You are designing the left side wall of the boom on an underwater robot's suction arm. Measure from the foot pivot along the boom, with down positive.

At 0 a cross boss of 70 diameter passes through the wall. At 790 sits the stick's 40 mm pivot pin, and at 940 the 30 mm pin of the stick's cylinder, all on one line. Two 10 mm plates join this wall to its partner as a box: the upper from 60 to 700, the lower from 60 to 640, with outer faces 48 from the line. Beyond them the boom is a fork in which the stick swings, with a 15 mm plate across its upper side from 860 to 960.

The stick cylinder pushes or pulls with up to 45 kN, shared by both walls. The boom must fill and drain by itself as the crane moves it through the surface. Painted; 12 a year.

Behind 640 the wall is part of a closed box; ahead of it, it works almost alone. So its depth changes: 104 to 109 along the first 475, with at least 4 mm beyond the cross plates for their welds, and about 130 from 490 to the stick's pin. The change comes well before the lower plate ends.

The section through the stick's pin loses the most to a hole in the fork. Half of 45 kN, acting squarely 150 further out, bends it with 3.4 kNm. With 129 of depth, 12 of thickness and the 40 mm hole taken out, the section modulus is about 32,000 mm³, so the stress is 105 MPa. S355 leaves room for side loads, which are harder on a fork.

Both ends are round about their pins, with radii of 52 and 48. Two slots of 80 x 24 near the middle of the depth, where bending is least, let water and air through.

The plate is laser-cut. The boss hole has 0.3 of play for welding, and the pin holes are finished in line with the other wall's afterwards.

The part in CadQuery (millimetres):

```python
"""Left boom plate."""

import cadquery as cq

BOOM_LENGTH = 790
BOOM_TIP = 940
BOOM_HALF = 52
BOOM_TIP_R = 48
BOOM_T = 12
BOSS_D = 70
AXLE_D = 40
RAM_PIN = 30

plate = (
    cq.Workplane("XY", origin=(0, 0, -BOOM_T / 2))
    .moveTo(0, -BOOM_HALF)
    .lineTo(BOOM_LENGTH + 20, -BOOM_HALF - 8)
    .lineTo(BOOM_TIP, -BOOM_TIP_R)
    .threePointArc((BOOM_TIP + BOOM_TIP_R, 0), (BOOM_TIP, BOOM_TIP_R))
    .lineTo(BOOM_LENGTH - 20, 72)
    .lineTo(490, 75)
    .lineTo(475, BOOM_HALF)
    .lineTo(0, BOOM_HALF)
    .threePointArc((-BOOM_HALF, 0), (0, -BOOM_HALF))
    .close()
    .extrude(BOOM_T)
)

for x, y, radius in (
    (BOOM_LENGTH + 20, -BOOM_HALF - 8, 200),
    (BOOM_LENGTH - 20, 72, 200),
    (490, 75, 10),
    (475, BOOM_HALF, 10),
):
    plate = plate.edges("|Z").edges(cq.selectors.NearestToPointSelector((x, y, 0))).fillet(radius)

result = (
    plate.faces(">Z").workplane(origin=(0, 0, 0))
    .pushPoints([(125, 2), (410, 2)]).slot2D(80, 24).cutThruAll()  # the box floods and drains here
    .pushPoints([(0, 0)]).hole(BOSS_D + 0.3)
    .pushPoints([(BOOM_LENGTH, 0)]).hole(AXLE_D)
    .pushPoints([(BOOM_TIP, 0)]).hole(RAM_PIN)
)
```
